- Carries a magnet from a servo's output gear down to an angle-sensing chip.
- Datum: the steel gear's underside, z 0, upward positive.
- Seat in the gear: 4.0 mm diameter, z 5.3 to 7.5, closed at the top, with a cone leading into it.
- On its way down it turns inside a fixed 4.4 mm bore, z 2.8 to −2.9, and must not touch.
- Magnet: 3 mm diameter, 2 mm high, magnetised across its diameter; underside at z −2.9, bonded. The chip's board lies at z −5.7.
- No working torque beyond the magnet's inertia; turns through 120° at up to 400°/s.
- The field must not be drawn off toward the steel gear.
- Need: 1,500 a year.

Steel would lead the magnet's field up into the gear, so the rod is 6061-T6 aluminium, which is non-magnetic and turns cleanly.

Its length is fixed by the two ends: from the closed top of the seat to the magnet's underside is 10.4 mm. The diameter is 4.02 mm throughout. That makes a 0.02 mm press in the gear and leaves 0.19 mm all round in the fixed bore, so one plain cylinder does both jobs. A 0.3 mm chamfer starts the press, which needs to hold only the rod and magnet.

The foot has a pocket 3.1 mm wide and 2 mm deep. The magnet sits flush in it, with 0.05 mm round it for adhesive and a 0.46 mm wall outside.

Rod and pocket are turned in one holding, which keeps the magnet centred on the output axis.

The model, in CadQuery:

```python
"""Sensor shaft. It is pressed home in the output gear and hangs clear of the fixed bore; its foot holds the magnet.

The foot lies on z = 0, which is z -2.9 from the gear's underside. DECK_Z and OUTPUT_Z count from the underside of the servo.
"""

import cadquery as cq

SEAM = 0.15
LEAD_IN = 0.3
PRESS = 0.02
DECK_Z = 25.9
DECK_T = 1.2
OUTPUT_Z = 27.6
SENSOR_SEAT_D = 4
SENSOR_SEAT_H = 7.5
MAGNET_H = 2
MAGNET_SEAT_D = 3.1
SENSOR_SHAFT_D = SENSOR_SEAT_D + PRESS
MAGNET_Z = DECK_Z - DECK_T
SENSOR_SHAFT_L = OUTPUT_Z + SENSOR_SEAT_H - MAGNET_Z

shaft = (
    cq.Workplane("XY")
    .circle(SENSOR_SHAFT_D / 2)
    .extrude(SENSOR_SHAFT_L)
    .faces(">Z")
    .edges()
    .chamfer(LEAD_IN)
    .faces("<Z")
    .edges()
    .chamfer(SEAM)
)
magnet_seat = cq.Workplane("XY").circle(MAGNET_SEAT_D / 2).extrude(MAGNET_H)

result = shaft.cut(magnet_seat)
```
